- Fixed pivot, on a palletizing robot's turret, for the lower end of the rod that keeps the tool level.
- Datum: the rod's mid-plane, measured along the pin's axis.
- Cheek: one iron wall, from 22 to 96 on the outer side, bored 32 H7. The pin goes in from outside, with the rod already in place.
- Rod eye: bearing 22205 (25 × 52 × 18) centred on the datum. A seal for a 32 mm shaft sits between 11 and 17 on the cheek's side.
- Free side: a loose sleeve (25 bore, 32 outside) fills 9 to 20, and a cap with an M8 screw closes it.
- A motor flange's rim passes 25 mm from the pin's axis, just outside the cheek.
- Load: 6 kN across the pin at the datum, either way.
- Grease inside, dust outside. 300 a year.

The pin overhangs from one wall. At the cheek's face it carries 6 kN × 22 mm = 132 N·m, which is 41 MPa in a 32 mm section. 42CrMo4 has ample strength for that. It is turned from bar and its seats are ground.

A press fit through 74 mm of iron would be hard to drive with the rod hanging there. The long seat is therefore 31.99, a sliding fit, and two countersunk M6 through a 68 mm head hold it. One side of the head is cut flat 21 mm from the axis, which clears the motor flange by 4.

The seal's track is 31.95, so it passes the cheek's bore unscratched. The bearing seat is 25.01, a light press. An M8 thread in the end takes a draw bolt to pull the pin home, and afterwards the cap's screw. The pin ends at 19.5, short of the sleeve, so the cap clamps sleeve and bearing ring against the shoulder.

The part in build123d (millimetres):

```python
"""Anchor pin."""

import math
from build123d import *

LOW_LANE = -146
STOCK = 3
PITCH = {3: 0.5, 4: 0.7, 5: 0.8, 6: 1, 8: 1.25, 10: 1.5, 12: 1.75, 16: 2, 20: 2.5}
CLEAR = {3: 3.4, 4: 4.5, 5: 5.5, 6: 6.6, 8: 9, 10: 11, 12: 13.5, 16: 17.5, 20: 24}
DRILL_POINT = 140
SEAT = 0.01  # a bearing's shaft is so much larger than it (k5), and its housing so much smaller (M7)
SLIDE = 0.01
TRACK = 0.05
ROD_BEARING = (25, 52, 18)  # spherical roller bearing 22205
PIN_D = 32
PIN_HEAD_T = 5
ANCHOR_HEAD_D, ANCHOR_PCD, ANCHOR_FLAT = 68, 50, 21  # the turret's pin slides in (h6 in H7) and two screws hold it; a flat on its head clears the motor flange
EAR_FACE = 21
CHEEK_OUT = 245


def polar(r, angle):
    return r * math.cos(math.radians(angle)), r * math.sin(math.radians(angle))


def top(z, x=0, y=0):
    """A place on a face that looks along +Z."""
    return Pos(x, y, z)


def under(z, x=0, y=0):
    """A place on a face that looks along -Z."""
    return Pos(x, y, z) * Rot(180, 0, 0)


def facing_to(way, x, y, z):
    """A place on a face that looks along +X, -X, +Y or -Y."""
    return Pos(x, y, z) * {"+X": Rot(0, 90, 0), "-X": Rot(0, -90, 0), "+Y": Rot(-90, 0, 0), "-Y": Rot(90, 0, 0)}[way]


def circle_of(d, count, start=0):
    return [Pos(*polar(d / 2, start + 360 * k / count)) for k in range(count)]


def revolved(points, rounds=()):
    """A solid of revolution about Z from its half section (r, z); rounds: (index of a corner, radius)."""
    with BuildPart() as solid:
        with BuildSketch(Plane.XZ) as half:
            with BuildLine():
                Polyline(*points, close=True)
            make_face()
            for index, radius in rounds:
                if radius:
                    fillet(half.vertices().sort_by_distance((*points[index], 0))[0], radius)
        revolve(axis=Axis.Z)
    return solid.part


def stepped(start, *steps, edge=0.5, inside=False):
    """The contour (r, z) of a shaft or bore through steps (diameter, z where it ends), with its outer corners chamfered."""
    out, points, z = -1 if inside else 1, [], start
    for k, (d, end) in enumerate(steps):
        rises = [out * (d - steps[j][0]) / 2 if 0 <= j < len(steps) else math.inf for j in (k - 1, k + 1)]
        first, last = (min(edge, rise) for rise in rises)
        points += [(d / 2 - out * first, z), (d / 2, z + first)] if first > 0.1 else [(d / 2, z)]
        points += [(d / 2, end - last), (d / 2 - out * last, end)] if last > 0.1 else [(d / 2, end)]
        z = end
    return points


def turned(outer, inner=None):
    """A turned piece between an outer and an inner contour, both with z rising."""
    return revolved([*outer, *(inner[::-1] if inner else [(0, outer[-1][1]), (0, outer[0][1])])])


FEATURES = []


def machine(kind, cutter, **sizes):
    FEATURES.append(dict(kind=kind, places=Locations((0, 0, 0)).locations, **sizes))
    add(cutter, mode=Mode.SUBTRACT)


def point_of(d, angle=DRILL_POINT):
    return d / 2 / math.tan(math.radians(angle / 2))


def flat(length, width, stock=8):
    """A pad milled right across."""
    machine("flat", Solid.make_box(length, width, stock).moved(Pos(-length / 2, -width / 2)), length=length, width=width, stock=stock)


def drilled(d, depth, sink=0.0, point=DRILL_POINT):
    """A drilled hole, its full diameter to depth; sink: the diameter of a 90 degree countersink."""
    mouth = [(d / 2, (d - sink) / 2), (sink / 2, 0)] if sink else [(d / 2, 0)]
    machine("drill", revolved([(0, -depth - point_of(d, point)), (d / 2, -depth), *mouth, (0, 0)]), d=d, depth=depth, sink=sink)


def tapped(d, depth, pitch=None, deep=None):
    """A thread to depth, in a hole drilled two pitches deeper, or to deep."""
    pitch = pitch or PITCH[d]
    core, deep = round(d - pitch + 0.01, 1), deep or depth + 2 * pitch
    machine("tap", revolved([(0, -deep - point_of(core)), (core / 2, -deep), (core / 2, -depth), (d / 2, -depth), (d / 2, 0), (0, 0)]),
            d=d, depth=depth, pitch=pitch, core=core, deep=deep)


def head_screw_hole():
    """For a countersunk M6 through a pin's head."""
    drilled(CLEAR[6], PIN_HEAD_T + 1, 13.6)


ANCHOR_SCREWS = circle_of(ANCHOR_PCD, 2, 90)
ANCHOR_BACK = CHEEK_OUT - STOCK + LOW_LANE


def anchor_pin_contour():
    return stepped(-ANCHOR_BACK - PIN_HEAD_T, (ANCHOR_HEAD_D, -ANCHOR_BACK), (PIN_D - SLIDE, -EAR_FACE), *rod_seat(), edge=1)


def rod_seat(end=EAR_FACE - 1.5):
    """A pin's last two steps: the seal's track and the bearing's seat."""
    return (PIN_D - TRACK, -ROD_BEARING[2] / 2), (ROD_BEARING[0] + SEAT, end)


def with_end_thread(outer, inner=None, d=8, depth=20):
    with BuildPart() as pin:
        add(turned(outer, inner))
        with Locations(top(outer[-1][1])):
            tapped(d, depth)
    return pin.part


with BuildPart() as pin:
    add(with_end_thread(anchor_pin_contour()))
    with Locations([under(-ANCHOR_BACK - PIN_HEAD_T) * at for at in ANCHOR_SCREWS]):
        head_screw_hole()
    with Locations(facing_to("-X", -ANCHOR_FLAT, 0, -ANCHOR_BACK - PIN_HEAD_T / 2)):
        flat(PIN_HEAD_T + 2, ANCHOR_HEAD_D, ANCHOR_HEAD_D / 2 - ANCHOR_FLAT + 1)

result = pin.part
```
